A cable chain folds back over itself in a tray. Behind its fixed end there is no lower run for the upper one to slide on, so a support is needed under each side band.

Take the tray's middle and the top of its 1.9 mm floor as datum. The chain is 147 mm wide; its glass-filled nylon side bands are 8 mm wide and run between 65.5 and 73.5 mm from the middle. The lower run, where present, is 32 mm high. The floor's bend begins at 73.7 mm. Two 6.6 mm holes in the floor, 210 mm apart and 63.5 mm from the middle, take M6 × 16 screws from below.

The chain weighs less than 4 kg/m with its cables and moves at up to 2.5 m/s. It comes onto the support from either end, after gaps of up to 270 mm. Nothing may be greased. Quantity: 480 a year.

The piece must slide dry against nylon and catch a chain that sags between supports. Acetal does this with low friction, and it can be routed from 20 mm sheet as a simple profile. It must not be laser-cut: at this thickness the cut edge, which is the sliding face, comes out tapered and melted, and the fumes contain formaldehyde.

The height is 31.75 mm, so the upper run stays level with its path over the lower run. The 20 mm thickness lies from 53.5 to 73.5 mm off the tray's middle. That puts the whole side band on the rail and stops 0.2 mm before the floor's bend.

The rail is 440 mm long. At each end the top falls 8 mm over 40 mm, a ramp that lifts a sagging link instead of catching it. Both ends are alike, because the chain arrives from both.

Two M6 threads, 17 mm deep, are tapped into the lower edge at the 210 mm pitch. Screws from below leave the sliding face unbroken.

The part in build123d (millimetres):

```python
"""Glide rail. Carries a chain's upper run behind the fixed end, where no lower run lies

x runs along the rail from its middle, y up from the tray's floor, and z outward from the rail's inner face, 53.5 off the tray's middle.
"""

import math
from functools import cache
from typing import NamedTuple
from build123d import *

NY = (0, -1, 0)
PZ = (0, 0, 1)
BOTH = (-1, 1)
GLIDE = (440, 31.75, 20)
GLIDE_RAMP = (40, 8)
GLIDE_SCREWS = 210
METRIC = {3: (0.5, 3.4, 5.5, 2.5), 4: (0.7, 4.5, 7, 3), 5: (0.8, 5.5, 8.5, 4), 6: (1, 6.6, 10, 5), 8: (1.25, 9, 13, 6),
          10: (1.5, 11, 16, 8), 12: (1.75, 13.5, 18, 10), 16: (2, 17.5, 24, 14), 30: (2, 32, 46, 0)}


class Holes(NamedTuple):
    """Like holes. way points out of their mouths; they are cut from `over` above the mouth."""
    points: list
    way: tuple
    d: float
    depth: float
    kind: str = "drill"  # drill, tap, ream, bore, or mouth: only the chamfer at a bore's far end
    blind: bool = False
    recess: tuple = ()  # counterbore: diameter, depth
    sink: float = 0  # countersink's diameter
    over: float = 0


def frame(at, way=PZ, along=None):
    return Location(Plane(origin=at, z_dir=way, x_dir=along))


def tapped(points, way, m, depth, blind=True, over=0):
    return Holes(points, way, m, depth, "tap", blind, over=over)


def core_d(m):
    return round(m - METRIC[m][0] + 0.01, 1)


def drilled_depth(h):
    """How deep the drill's full diameter goes."""
    return h.depth + (3 * METRIC[h.d][0] if h.kind == "tap" else 2 if h.kind == "ream" else 0) * h.blind


def revolved(outline):
    with BuildPart() as part:
        with BuildSketch(Plane.XZ):
            Polygon(*outline, align=None)
        revolve(axis=Axis.Z)
    return part.part


@cache
def hole_tool(h):
    r, top = h.d / 2, h.over
    mouth = [(r, top)]
    if h.recess:
        mouth = [(h.recess[0] / 2, top), (h.recess[0] / 2, -h.recess[1]), (r, -h.recess[1])]
    elif h.sink:
        mouth = [(h.sink / 2, 0), (r, r - h.sink / 2)]
    floor = [(r, -h.depth), (0, -h.depth)]
    if h.blind and h.kind != "bore":
        tip, deep = {"tap": lambda: core_d(h.d), "ream": lambda: h.d - 0.3, "drill": lambda: h.d}[h.kind]() / 2, drilled_depth(h)
        floor = [(r, -h.depth), *([(tip, -h.depth), (tip, -deep)] if tip < r else []), (0, -deep - tip / math.tan(math.radians(59)))]
    return revolved([(0, top), *mouth, *floor])


def drill(holes):
    """Cuts the holes in the piece that is being built."""
    tools = [frame(p, h.way) * hole_tool(h._replace(points=(), way=())) for h in holes for p in h.points]
    if tools:
        add(tools, mode=Mode.SUBTRACT)


def outline(points, r=0):
    with BuildSketch() as face:
        Polygon(*points, align=None)
        if r:
            fillet(face.vertices(), r)
    flat = face.sketch.face()
    return flat if flat.normal_at().Z > 0 else -flat


GLIDE_HOLES = [tapped([(s * GLIDE_SCREWS / 2, 0, GLIDE[2] / 2) for s in BOTH], NY, 6, 17)]

(length, height, t), (ramp, drop) = GLIDE, GLIDE_RAMP
half = [(length / 2, 0), (length / 2, height - drop), (length / 2 - ramp, height)]
with BuildPart() as part:
    extrude(outline([*half, *[(-x, y) for x, y in half[::-1]]]), amount=t)
    drill(GLIDE_HOLES)

result = part.part
```
